In the rod end of a grinder's hydraulic table cylinder the oil port comes from below, and air would stay trapped above it; this part leads the oil to and from the upper side, so that full strokes drive the air out. It sits in the end cap, in a pocket 28 mm across and 27 mm deep measured from the face that the piston meets, where an 8 mm port enters from underneath with its centre 22 mm deep, and a hard-chromed 20 mm rod slides through its middle at up to 100 mm/s. The pocket's floor is open to 26.6 mm across, and the rod seal lies 1.5 mm behind it. The oil is at 15 to 20 bar and flows at up to 942 mm² × 100 mm/s = 94 cm³/s, and 20 pieces are needed a year.

The oil has to climb from a port below to an outlet above within the cap, and drilling such a way round the rod would be awkward. A turned bush that fills the pocket makes the way between itself and the cap.

Its neck, 23 mm across and 9 mm long, stands over the port. Oil passes round both sides of it through a 2.5 mm gap, 2 × 2.5 × 9 = 45 mm² in all. A flat milled on top of the wider part, 11.8 mm above the axis, leads it on to the piston's side.

That part is 28.03 mm across and is pressed into the pocket, with a short taper to start it. The bush ends 1 mm below the cap's face, so the piston strikes the cap and oil can still get behind it to start the return. Nothing in the pocket stops the 23 mm neck short of the seal, so the bush is pressed in with a punch whose 1 mm step enters the pocket and whose shoulder lands on the cap's face.

The bore is 20.2 mm and leaves the rod free. Should they touch, brass won't score the chrome. It also cuts easily at walls of 1.4 mm.

CAD program (build123d, mm):

```python
"""Port bush. It fills the rod cap's pocket: the oil goes round its neck, and along the flat on top.

x = 0 lies 10 mm deep in the pocket, measured from the face that the piston meets; x points deeper into the cap, and z up.
"""

from build123d import *

X, Y, Z = Vector(1, 0, 0), Vector(0, 1, 0), Vector(0, 0, 1)
ADD, CUT = Mode.ADD, Mode.SUBTRACT


def both(half, middle=0):
    return (middle - half, middle + half)


ROD_D = 20
SPIGOT_L = 10
CUSHION_D = ROD_D + 8
PORT_BUSH_X = (1 - SPIGOT_L, 8, 17)


def outline(points):
    """A sketch through the corners (u, v) or (u, v, radius)."""
    area = sum(a[0] * b[1] - b[0] * a[1] for a, b in zip(points, [*points[1:], points[0]]))
    with BuildSketch() as sketch:
        Polygon(*[p[:2] for p in (points if area > 0 else points[::-1])], align=None)
        for u, v, *radius in points:
            if radius and radius[0]:
                fillet(sketch.vertices().sort_by_distance((u, v, 0))[0], radius[0])
    return sketch.sketch


def prism(shape, axis, span, mode=ADD):
    """Extrudes corners or a sketch over a span of an axis; (u, v) are (y, z) on X, (x, z) on Y and (x, y) on Z."""
    plane = Plane.YZ if axis is X else Plane.XZ if axis is Y else Plane.XY
    sketch = outline(shape) if isinstance(shape, list) else shape
    extrude(Pos(axis * min(span)) * plane.location * sketch, amount=abs(span[1] - span[0]), dir=axis, mode=mode)


def block(xs, ys, zs, mode=ADD, r=0, axis=Z):
    """A block between these limits; its edges along the axis have radius r."""
    us, vs, span = (ys, zs, xs) if axis is X else (xs, zs, ys) if axis is Y else (xs, ys, zs)
    prism(oblong(us, vs, r), axis, span, mode)


def oblong(us, vs, r=0):
    return [(us[0], vs[0], r), (us[1], vs[0], r), (us[1], vs[1], r), (us[0], vs[1], r)]


def turn(profile, axis=Z, mode=ADD, at=(0, 0, 0)):
    """Revolves the corners (place along the axis, radius[, fillet]) about the axis through at."""
    plane = Plane(at, x_dir=axis, z_dir=Y if axis is Z else Z)
    revolve(plane.location * outline(profile), Axis(at, axis), mode=mode)


def steps(start, *lands, hole=0, edge=0):
    """A turned profile from start: each land is (diameter, where it ends); edge chamfers both ends."""
    points, place = [], start
    for d, end in lands:
        points, place = [*points, (place, d / 2), (end, d / 2)], end
    if edge:
        first, last = points[0][1], points[-1][1]
        points = [(start, first - edge), (start + edge, first), *points[1:-1], (place - edge, last), (place, last - edge)]
    return [(start, hole / 2), *points, (place, hole / 2)]


start, neck, end = PORT_BUSH_X
with BuildPart() as bush:
    turn(steps(start, (CUSHION_D + 0.03, neck), (ROD_D + 3, end), hole=ROD_D + 0.2, edge=0.4), X)
    turn([(neck - 2, CUSHION_D / 2 + 0.4), (neck, CUSHION_D / 2 + 0.4), (neck, CUSHION_D / 2 - 0.4)], X, CUT)  # lead-in of the press fit
    block((start, neck), both(CUSHION_D), (ROD_D / 2 + 1.8, CUSHION_D), CUT)

result = bush.part
```
